A motor driver board sits on the outside of a digging boom, right behind the bucket wheels. It needs a cover against falling sand and knocks.

With the board's middle as datum, x along the boom, y across it, and heights from the boom's side plate:
- Board: 66 x 46 mm, top face at 7.6 mm, with plugs and leads above it.
- Cables come out of the side plate through two slots at x = −37 and x = 39, each 10 mm long and 24 mm wide.
- M3 threads in the plate at (42, 25) and (−40, −25).
- The board must be reachable without taking the boom apart.
- Heat: a few watts at most.
- The boom swings from 39 degrees below level to 45 above.
- With the boom at its lowest, parts of its lift reach over the cover's +x end: a sliding block comes as near as x = 35, from 20 mm up, and the lift screw's foot lies over the corner at (48, −31), 18 mm up there and higher further in.
- Two covers a year.

I make the cover as one open shell with 2 mm walls, up to 2.8 mm on the slanted sides, laser-sintered in PA12. It stands on the side plate, so the plate closes it.

The base is 94 x 62 mm. It takes in both cable slots, so the leads pass from plate to board without showing, and it leaves 6 mm beside the board. The base is 17 mm high. From it a smaller, slanted part rises to 41 mm, which leaves 31 mm of free height above the middle of the board for plugs and bent leads. With the boom at its lowest, the base passes 1 mm under the screw's foot and 3 mm under the sliding block, and the slanted part ends 1.6 mm short of the block.

Two 9 mm posts stand in opposite corners, on the plate's threads. They carry the screws' pull straight down to the plate instead of through the thin roof. The screw heads sit in shallow 6 mm seats on the outside, so two screws free the cover and open the way to the board. Raise the boom to level first: at its lowest, the sliding block and the screw's foot keep the cover from lifting off.

The part in CadQuery (millimetres):

```python
"""Driver cover. The board's middle is at x = 264, y = 0; the side plate's outer face is at z = 34."""

import cadquery as cq

CLEAR = {3: 3.4, 4: 4.5, 5: 5.5, 6: 6.6, 8: 9}  # ISO 273 medium
CHEEK_OUT = 34
BOX_BASE, BOX_STEP, BOX_TOP = (218, 312, -31, 31, 51), (228, 298, -27, 24), (237, 293, -8, 22, 75)
BOX_SCREWS = [(306, 25), (224, -25)]
PRINT_WALL = 2


def discs(d, z0, z1, at):
    return cq.Workplane("XY", origin=(0, 0, z0)).pushPoints(at).circle(d / 2).extrude(z1 - z0)


def make_driver_cover():
    def hull(wall):
        u0, u1, v0, v1, top = BOX_BASE
        base = cq.Workplane("XY", origin=(u0 + wall, v0 + wall, CHEEK_OUT)).box(
            u1 - u0 - 2 * wall, v1 - v0 - 2 * wall, top - wall - CHEEK_OUT, centered=False
        )
        a0, a1, b0, b1 = BOX_STEP
        c0, c1, d0, d1, high = BOX_TOP
        hood = (
            cq.Workplane("XY", origin=(0, 0, top - wall))
            .moveTo(a0 + wall, b0 + wall)
            .rect(a1 - a0 - 2 * wall, b1 - b0 - 2 * wall, centered=False)
            .workplane(offset=high - top)
            .moveTo(c0 + wall, d0 + wall)
            .rect(c1 - c0 - 2 * wall, d1 - d0 - 2 * wall, centered=False)
            .loft(ruled=True)
        )
        return base.union(hood)

    return (
        hull(0)
        .cut(hull(PRINT_WALL))
        .union(discs(9, CHEEK_OUT, BOX_BASE[4], BOX_SCREWS))
        .cut(discs(CLEAR[3], CHEEK_OUT, BOX_BASE[4], BOX_SCREWS))
        .cut(discs(6, BOX_BASE[4] - 1, BOX_BASE[4], BOX_SCREWS))
    )


result = make_driver_cover()
```
